On the roof of a spray drone, this piece closes a round hatch of 180 mm, comes off for access to the electronics below and carries the two battery packs, 3.8 kg together, which press down with 320 N in a hard landing. Measured from the hatch's centre, six M3 threads lie under the roof at 97 mm radius, at 30 degrees and every 60 degrees on; a foam ring, 181 to 187.6 mm across, stands 0.6 mm above the roof and must be pressed flat to keep spray out; and two pack trays, 65 x 150 mm, are bonded on top with their centres 34.5 mm to either side. The roof is clear to 120 mm radius, and 200 are needed a year.

The deck must seal, carry the packs and come off for access to the electronics. A plain disc does all three. I rout it from 2.5 mm phenolic laminate, which insulates and needs no mould.

It is 210 mm across, 8 mm beyond the screw centres, so it covers the foam ring and leaves sound material round the holes. The six 3.4 mm holes are its only openings. The packs are held by the bonded trays, so no strap slot lets water through.

Taken as a disc resting at 94 mm radius, 320 N spread over it is 0.0115 MPa, and the bending stress is 1.24 x 0.0115 x 94² / 2.5² = 20 MPa. The laminate bears several times that, and the trays stiffen it further.

CAD program (FreeCAD, mm):

```python
"""Battery deck."""

from math import cos, radians, sin

import FreeCAD as App
import Part
from FreeCAD import Vector

CLEAR = {3: 3.4}
WALL_ANGLES = range(30, 360, 60)
PLATE_T = 2.5
DECK_SPACER_R = 97
DECK_D = 210


def polar(radius, angle):
    return radius * cos(radians(angle)), radius * sin(radians(angle))


def holes(centres, diameter):
    return [Part.makeCylinder(diameter / 2, PLATE_T + 2, Vector(x, y, -1)) for x, y in centres]


DECK_SPACERS = [polar(DECK_SPACER_R, a) for a in WALL_ANGLES]

deck = Part.makeCylinder(DECK_D / 2, PLATE_T)
deck = deck.cut(holes(DECK_SPACERS, CLEAR[3]))

result = deck
Part.show(result)
```
